Seals the joint between an actuator's tube and its front cap against water jets, −40 to 85 °C. 40,000 a year. Positions in mm from the tube's axis, angles from +x.
- Both faces: 30 × 29, corners R12 at 45 and 225°, R3.6 at the others.
- The tube's bore is Ø23.2, with four grooves 3.8 wide out to radius 13.8, at 30, 60, 210 and 240°. Two more, 6.2 wide, run out to x ±13.35 at y ∓3.2.
- Two M4 screws at (−11.4, 10.9) and (11.4, −10.9).
- Metal stops at the screws hold the faces 0.9 apart. Each is 7.4 wide, starts 0.8 inside the screw's centre and runs outward to 0.7 from the edge.
- A bush in the bore, Ø23.15, runs on through the joint into the cap. It has two lugs in the joint, at 45 and 225°: 8.6 wide, out to radius 13.
- The faces are a coated casting and a milled end, so the seal must make up for small unevenness.

The gap is fixed at 0.9 mm, so thickness sets the squeeze. A 1.2 mm sheet is pressed by 25%. Rubber-bound cork suits this, as it gives in thickness without spreading much sideways into the bore. A flat part with holes is cut from sheet on a steel-rule die.

The sealing line runs inside the screws, where 2.0 mm of land remains between bore and screw hole. The stops lie outside that line, so their cut-outs do not open a leak. These are 0.3 mm larger than the pads, as a steel-rule die cuts cork to about ±0.25 mm; with only 0.1 mm the gasket could be caught under a stop and hold the faces too far apart. They run out through the gasket's outer edge, as closed ones would leave a rim only 1.0 mm wide outside each stop, too narrow to cut between two steel rules and easily torn. Between a cut-out and the nearest groove 1.6 mm of land remains. Round the bush itself a close fit does no harm, as the gasket stretches a little. At the bush's lugs the opening is 0.5 mm larger than they are, so the gasket is not caught on them. The narrowest land on the tube, beside a groove, is about 1.5 mm.

The outer edge stands 0.6 mm proud of the tube, so the faces are covered to their edges even if the gasket lies a little off centre. Only round the stops do they lie bare, where the cut-outs run out through that edge; the land inside the screws seals there.

CAD program (CadQuery, mm):

```python
"""Cap gasket. Lies round the rod's bush and its lugs, and round the cap's two stops."""

import cadquery as cq

GASKET = 1.2
TUBE_W, TUBE_H, TUBE_BROAD_R, TUBE_TIGHT_R = 30, 29, 12, 3.6
TUBE_SCREWS = [(s * (TUBE_TIGHT_R - TUBE_W / 2), s * (TUBE_H / 2 - TUBE_TIGHT_R)) for s in (1, -1)]
TUBE_BORE = 23.2
CAP_HOLE = 4.3
CAP_STOP = (0.8, 7.4)
BUSH_LUG = (13, 8.6)
BUSH_TURN = 45


def cap_stops(height, grow=0.0):
    """Two pads round the screws, at which cap and tube meet metal to metal. They run on past the outer edge."""
    reach, width = CAP_STOP
    pads = cq.Workplane("XY")
    for (x, y), angle in zip(TUBE_SCREWS, (135, -45)):
        pad = (
            cq.Workplane("XY")
            .box(6, width + 2 * grow, height, centered=(False, True, False))
            .edges("|Z")
            .fillet(0.5 + grow)
            .translate((-reach - grow, 0, 0))
            .rotate((0, 0, 0), (0, 0, 1), angle)
            .translate((x, y, 0))
        )
        pads = pads.add(pad)
    return pads.combine()


def bush_lugs(height, grow=0.0, turn=0):
    """Two lugs that hold the rod's bush between cap and tube."""
    radius, width = BUSH_LUG
    bar = (
        cq.Workplane("XY")
        .rect(3 * radius, width + 2 * grow)
        .extrude(height)
        .rotate((0, 0, 0), (0, 0, 1), turn)
    )
    return cq.Workplane("XY").circle(radius + grow).extrude(height).intersect(bar)


def tube_outline(height, grow=0.0):
    """Two broad and two tight corners."""
    return (
        cq.Workplane("XY")
        .rect(TUBE_W + 2 * grow, TUBE_H + 2 * grow)
        .extrude(height)
        .edges("(>X and >Y) or (<X and <Y)")
        .fillet(TUBE_BROAD_R + grow)
        .edges("(<X and >Y) or (>X and <Y)")
        .fillet(TUBE_TIGHT_R + grow)
    )


gasket = (
    tube_outline(GASKET, 0.6)
    .cut(cq.Workplane("XY").circle(TUBE_BORE / 2).extrude(GASKET))
    .cut(bush_lugs(GASKET, 0.5, BUSH_TURN))
    .cut(cap_stops(GASKET, 0.3))  # a steel-rule die cuts cork to about 0.25
    .cut(cq.Workplane("XY").pushPoints(TUBE_SCREWS).circle(CAP_HOLE / 2).extrude(GASKET))
)

result = gasket
```
